- Spacer between the plate of a robot's hand and its air gripper. It makes room for the gripper's hoses and wires, which lie in a loop and take up the wrist's turning.
- Datum: the hand's axis on the plate; x along the gripper, mm.
- Gripper: 126 x 50 footprint. Four M5 screws pass through at (±52, ±14). At (±57, 0), 4 mm dowels stand 4 proud of the plate, and others of the gripper.
- Under the gripper hangs its port block: x -46 to -41, y ±16, 10 high. So does the clip that holds the hoses and wires: x -17 to -7, y -9 to 13.2, 10.4 high.
- The loop is about 8 thick. Its centre line reaches x 46 on the axis, and y ±15 at x 35.
- The screws clamp it; hand and work weigh 5 kg at most.
- 600 a year.

What matters here is the hole. It has to hold the port block at one end and the loop at the other, and still leave metal round the screws. I draw it as a belt round three circles: 20 mm in radius where the loop swings, two of 6 mm at the port block's corners. The sides between are straight, 40 mm apart.

Outside it is 128 x 46 mm, so the side walls are 3 mm and the screws keep over 2 mm of metal. That is enough, since the screws only squeeze it. The height is 12 mm: the clip's 10.4, which is more than the port block's 10, and 1.6 to spare.

It is milled from aluminium flat bar, tumbled and anodised. Two reamed holes run right through: the plate's dowels enter them from one side and the gripper's from the other, so the riser lines the two up. Each long side has two M5 accessory threads, drilled afterwards in the vise. They break through the 3 mm wall into the loop's room, so flush plugs 3 mm long close them. An accessory's screw must reach in no further than that, or it chafes the hoses and wires.

The part in CadQuery (millimetres):

```python
"""Gripper riser."""

import cadquery as cq

CLEAR = {2: 2.4, 2.5: 2.9, 3: 3.4, 4: 4.5, 5: 5.5, 6: 6.6, 12: 14}
SLIP = 0.02  # the play of a dowel's free end
GRIPPER_PINS = [(-57, 0), (57, 0)]
HAND_PIN = 4
LOOP_ROOM = [(31, 0, 20), (-41, 14, 6), (-41, -14, 6)]  # through the riser, for the loop of hoses and wires that takes up the wrist's turning
RISER, RISER_PORTS = (128, 46, 12), [(-21, 0), (21, 0)]
GRIPPER_SCREWS = [(x, y) for x in (-52, 52) for y in (-14, 14)]

(round_x, _, round_r), (corner_x, _, corner_r), _ = LOOP_ROOM
loop_room = (
    cq.Workplane("XY")
    .moveTo(round_x, -round_r)
    .threePointArc((round_x + round_r, 0), (round_x, round_r))
    .lineTo(corner_x - corner_r, round_r)
    .lineTo(corner_x - corner_r, -round_r)
    .close()
    .extrude(RISER[2])
    .edges("|Z and <X")
    .fillet(corner_r)
)

# accessory holes, through both side walls into the loop room
ports = (
    cq.Workplane("XZ", origin=(0, 0, RISER[2] / 2))
    .pushPoints(RISER_PORTS)
    .circle(5 / 2)
    .extrude(RISER[1] / 2, both=True)
)

riser = (
    cq.Workplane("XY")
    .box(*RISER, centered=(True, True, False))
    .edges("|Z")
    .fillet(2)
    .faces(">Z")
    .workplane(origin=(0, 0, RISER[2]))
    .pushPoints(GRIPPER_SCREWS)
    .hole(CLEAR[5])
    .faces(">Z")
    .workplane(origin=(0, 0, RISER[2]))
    .pushPoints(GRIPPER_PINS)
    .hole(HAND_PIN + SLIP)
    .cut(loop_room)
    .cut(ports)
)

result = riser
```
